- What it is: one half of the outer skin of an upright fin at a drone's wing tip. Each aircraft has two fins, so 60 a year.
- Heights are measured from the fin's root, chord positions from the leading edge there.
- At the root it continues an elbow with a symmetrical section, 192 mm long and 22 thick. A spigot on the elbow reaches 20 mm up inside, and can be sized to suit.
- The other half of the skin meets it on the fin's middle plane.
- A 6 mm plywood spar stands inside at one third of the chord, up to 400 mm. A 3 mm rib lies behind it at 230 mm.
- The fin needs at least 0.07 m² of side area.
- Side load: about 80 N in a sideslip at 46 m/s.
- It stands in sun and weather, and crews should see it from afar. We have no steel moulds.

A shallow, open half shell suits vacuum forming: it is only 11 mm deep and leaves its tool without undercuts. I use 1.2 mm polycarbonate, painted orange to be seen.

The fin rises 485 mm, its leading edge swept back 22° over most of the height. The chord goes from 192 mm to 155 mm at 360, then rounds off to 46 mm at the top, where the skin closes over. That gives 0.079 m² of side area.

With 80 N acting about 220 mm up, the root sees 18 N m. Spread over the two skins alone, that is about 7 N/mm², far below the strength of polycarbonate. But behind the spar the sheet is nearly flat and about 125 mm wide, and there it buckles at about 2 N/mm²: in a hard sideslip it will wrinkle near the root. Leaving that part out, the spar (3800 mm⁴ of plywood at 9000 N/mm²) and the curved sheet ahead of it (12 000 mm⁴ at 2350 N/mm²) share the 18 N m, at about 7 N/mm² in the sheet and 25 in the plywood. Both bear that, and the wrinkles go with the load, so I leave out a lining.

The edges on the middle plane are trimmed back 0.09 mm, which leaves a glue line between the halves, and the root edge by 0.1 mm toward the elbow.

The model, in CadQuery:

```python
"""Right fin skin. x runs up the fin from its root, y aft from the leading edge there, z to starboard from the middle plane."""

import math
import cadquery as cq

BOND = 0.1  # glue line
RIM = 0.09  # what each of two formed halves gives up to the glue line between them
POLES = [(0, 0, 0), (0, 0.29, 0), (0.1, 0.57, 0.6), (0.3, 0.63, 1.5), (0.6, 0.47, 1.25), (1, 0, 0)]
EDGE = 0.6  # half of the trailing edge
SKIN = 1.2
FIN_HEIGHT = 485
# rows, camber
FIN = ([(0, 0, 192, 0.115), (170, 67, 177, 0.11), (360, 146, 155, 0.1), (415, 173, 142, 0.095), (450, 203, 122, 0.085), (473, 243, 88, 0.075), (FIN_HEIGHT, 288, 46, 0.07)], 0)


def between(rows, at):
    """The row at that station, on curves that pass through the given rows and never overshoot them."""
    rates = [[(v - u) / (b[0] - a[0]) for u, v in zip(a, b)] for a, b in zip(rows, rows[1:])]
    slopes = [rates[0], *([2 * p * q / (p + q) if p * q > 0 else 0 for p, q in zip(a, b)] for a, b in zip(rates, rates[1:])), rates[-1]]
    k = max([0] + [i for i in range(len(rows) - 1) if rows[i][0] <= at])
    h = rows[k + 1][0] - rows[k][0]
    t = (at - rows[k][0]) / h
    return [(1 + 2 * t) * (1 - t) ** 2 * a + t * (1 - t) ** 2 * h * p + t * t * (3 - 2 * t) * b + t * t * (t - 1) * h * q
            for a, b, p, q in zip(rows[k], rows[k + 1], slopes[k], slopes[k + 1])]


def steps(start, end, step):
    count = max(round((end - start) / step), 1)
    return [start + (end - start) * k / count for k in range(count + 1)]


def foil_poles(foil, span, side):
    rows, camber = foil
    _, lead, chord, thick = between(rows, span)
    return [(lead + u * chord, chord * (side * thick * a + camber * b) + side * EDGE * u) for u, a, b in POLES]


def foil_point(foil, span, side, t, wall=0):
    """y and z at t (0 to 1) along the upper (side = 1) or lower (-1) face, that far inside it."""
    points = foil_poles(foil, span, side)
    while len(points) > 2:
        points = [(a[0] + t * (b[0] - a[0]), a[1] + t * (b[1] - a[1])) for a, b in zip(points, points[1:])]
    (y, z), (dy, dz) = points[0], (points[1][0] - points[0][0], points[1][1] - points[0][1])
    inward = side * wall / math.hypot(dy, dz)
    return y + t * dy + inward * dz, z + t * dz - inward * dy


def crossing(function, high=1):
    """Where a rising function passes zero."""
    low = 0
    for _ in range(24):
        middle = (low + high) / 2
        low, high = (middle, high) if function(middle) < 0 else (low, middle)
    return low


def foil_edge(foil, span, side, x, wall=0, blunt=0.15):
    """One face of a section from the nose to the trailing edge."""
    if not wall:
        return cq.Edge.makeBezier([cq.Vector(x, y, z) for y, z in foil_poles(foil, span, side)])
    first = crossing(lambda t: side * foil_point(foil, span, side, t, wall)[1] - blunt, 0.4)
    parameters = [(k / 20) ** 1.5 for k in range(21)]
    points = [cq.Vector(x, *foil_point(foil, span, side, first + (1 - first) * p, wall)) for p in parameters]
    return cq.Edge.makeSpline(points, parameters=parameters)


def half_foil(foil, spans, side, wall=0, past=0, ahead=0):
    """The body on one side of the chord plane, carried past it. A room follows the sections that lie a little ahead."""
    wires = []
    for span in spans:
        face = foil_edge(foil, span + ahead, side, span, wall)
        nose, tail = face.startPoint(), face.endPoint()
        corners = [tail, cq.Vector(span, tail.y + past / 5, -side * past)]
        if past:
            corners.append(cq.Vector(span, nose.y - past / 5, -side * past))
        corners.append(nose)
        wires.append(cq.Wire.assembleEdges([face, *(cq.Edge.makeLine(a, b) for a, b in zip(corners, corners[1:]))]))
    return cq.Workplane(obj=cq.Solid.makeLoft(wires))


FIN_SPANS = [*steps(0, 400, 40), 425, 445, 460, 470, 477, 482, FIN_HEIGHT]
FIN_AHEAD = 0.8  # keeps the wall even where the leading edge sweeps over the top


def make_left_fin_skin():
    """Outboard on the port fin, inboard on the starboard one."""
    room = half_foil(FIN, [-2, *FIN_SPANS[1:-1], FIN_HEIGHT - SKIN], -1, SKIN, 2, FIN_AHEAD)
    # Leaves a glue line at the seam and the ends.
    trim = cq.Workplane(origin=(BOND, -200, -60)).box(FIN_HEIGHT + 1 - BOND, 1000, 60 - RIM, centered=False)
    return half_foil(FIN, FIN_SPANS, -1).cut(room).intersect(trim)


result = make_left_fin_skin().mirror("XY")
```
